- Closes the top of a lead-acid cell's gas valve and holds its flame disc down.
- Datum: the valve body's outer ledge, about 40 mm across, height 0.
- Valve body: a rim 36 mm across rises from the ledge to 8.5 mm. This part fits round it and must stay on. Four flutes, 2 mm across, run down the rim's outside.
- Flame disc: porous ceramic, 35 mm across, lying loose on the rim from 8.5 to 11.5 mm. This part must centre it and keep it seated.
- Gas rises through the whole disc. It must reach the flutes and leave at the ledge.
- Pressure underneath: 25 kPa at worst, if the outlet is blocked.
- A pin spanner turns the finished valve into the cell by this part: two pins up to 3.8 mm across, 18 mm apart.
- Technicians wipe the cell, so water on top must not reach the disc.
- Height limit: 86 mm above the ledge.
- Surroundings: -10 to 50 °C; flame-retardant.
- Yearly need: 30,000.

Gas has to get out past this cover while water stays off the disc, so the top is closed and the outlet is a seam at the lower edge. It is a cup 40 mm across and 16.5 mm high, injection moulded in flame-retardant ABS.

A ring 3.5 mm deep under the top presses on the disc. Four notches cut through it; without them the ring would shut in the gas that rises through the disc's middle. The edge stops 0.5 mm above the ledge, so the cover seats on the disc first and the seam stays open.

The 36.3 mm bore leaves 0.15 mm a side for glue at the rim's foot and centres the disc within about 0.5 mm. At 25 kPa the lift is 0.025 x 1,035 mm² = 26 N, or about 0.03 MPa over some 840 mm² of glue.

The two spanner holes are 3.5 mm deep and blind. Each has a boss beneath it, because the top is only 2 mm thick. The bosses end 0.5 mm above the disc, so only the ring bears on its top.

The part in build123d (millimetres):

```python
"""Valve cover. Its edge is z = 0. It seats on the arrestor by a notched ring under its top, and is bonded round the body's rim."""

from math import radians, tan
from build123d import *

LID_TOP = 646
HEIGHT = 681
NECK_H = 6.5
DRAFT = 1
EDGE = 0.5
VALVE_D, BODY_H, COVER_GAP = 40, 11.5, 0.5
CHAMBER_D = 30.5
RIM_D = 36
RIM_TOP = 20
GLUE_GAP = 0.15
FLUTES = 4
CAP_WALL = 1.5
DISC_T = 3
COVER_T, PIN_D, PIN_DEPTH, PIN_PITCH = 2, 4, 3.5, 18  # blind holes for a pin spanner
VALVE_Z = LID_TOP + NECK_H
COVER_Z = BODY_H + COVER_GAP
COVER_H = HEIGHT - VALVE_Z - COVER_Z
CUT = Mode.SUBTRACT
ON_BASE = (Align.CENTER, Align.CENTER, Align.MIN)


def drum(d, z, h, mode=Mode.ADD, draft=DRAFT):
    """A round boss or hole, d across at height z, that narrows by its draft over h (down if negative)."""
    with Locations(Location((0, 0, z), (180 if h < 0 else 0, 0, 0))):
        if draft:
            Cone(d / 2, d / 2 - abs(h) * tan(radians(draft)), abs(h), align=ON_BASE, mode=mode)
        else:
            Cylinder(d / 2, abs(h), align=ON_BASE, mode=mode)


def level(part, z):
    """The edges that lie at height z."""
    return part.edges().filter_by(Plane.XY).filter_by_position(Axis.Z, z - 0.01, z + 0.01)


def rims(part, d, z):
    """The round edges at height z that are about d across."""
    return level(part, z).filter_by(GeomType.CIRCLE).filter_by(lambda edge: abs(2 * edge.radius - d) < 0.9)


ceiling = COVER_H - COVER_T
ring_h = ceiling + COVER_Z - RIM_TOP - DISC_T
with BuildPart() as cover:
    drum(VALVE_D, 0, COVER_H)
    drum(RIM_D + 2 * GLUE_GAP, 0, ceiling, CUT)
    drum(CHAMBER_D, ceiling, -ring_h)
    drum(CHAMBER_D - 2 * CAP_WALL, ceiling - ring_h, ring_h, CUT)
    with PolarLocations((CHAMBER_D - CAP_WALL) / 2, FLUTES, 45):
        drum(PIN_D, ceiling - ring_h, ring_h, CUT)
    with GridLocations(PIN_PITCH, 0, 2, 1):
        drum(PIN_D + 2 * CAP_WALL, COVER_H, -PIN_DEPTH - CAP_WALL)
        drum(PIN_D, COVER_H, -PIN_DEPTH, CUT)
    fillet(rims(cover, RIM_D, ceiling), EDGE)
    fillet(rims(cover, VALVE_D, COVER_H), EDGE)

result = cover.part
```
